In a model-sized helicopter's gearbox, the main gear rides on a roller freewheel round the mast. Something must stop the gear from creeping up the mast.

- Mast: 12 mm diameter, vertical.
- Below: the freewheel's steel shell, 20 mm inside and 26 mm outside. Its inner sleeve ends at the same height.
- Above: an aluminium flange, 39 mm in diameter and fixed to the mast. Its face is 1.0 mm above the freewheel.
- The gear's end float of 0.1 mm is already provided at the freewheel's lower end.
- Load: the gear and its hub weigh about 0.22 kg and may bounce at 3 g, so 7 N.
- With the engine stopped, flange and shell slip at up to 1,500 rpm. Otherwise they turn together.
- Forty are needed each year.

The part fills a 1.0 mm gap and rubs only when the engine has stopped, so a plain washer is enough and a thrust bearing would not fit. Brass runs well against the steel shell and keeps steel from wearing into the aluminium flange. It is turned and parted off from bar.

The outside is 25 mm. It covers the shell from 20 to 25 mm, an area of 177 mm², so 7 N presses with only 0.04 MPa. It also stays inside the shell's 26 mm edge. The bore is 12.1 mm, which slides over the mast and leaves the washer free to turn with either neighbour. The thickness is the full 1.0 mm, because the float is provided elsewhere.

CAD program (build123d, mm):

```python
"""Thrust washer."""

from build123d import *

CUT = Mode.SUBTRACT
MAST_D = 12
TAIL_GEAR_Z = 441
GEAR_FLANGE_T = 4
FREEWHEEL_Z, FREEWHEEL, FREEWHEEL_FACE = 410, (20, 26, 26), 25
d = FREEWHEEL_FACE
wall = (FREEWHEEL_FACE - MAST_D - 0.1) / 2
length = TAIL_GEAR_Z - GEAR_FLANGE_T - FREEWHEEL_Z - FREEWHEEL[2]

with BuildPart() as piece:
    with BuildSketch():
        Circle(d / 2)
        Circle(d / 2 - wall, mode=CUT)
    extrude(amount=length)

result = piece.part
```
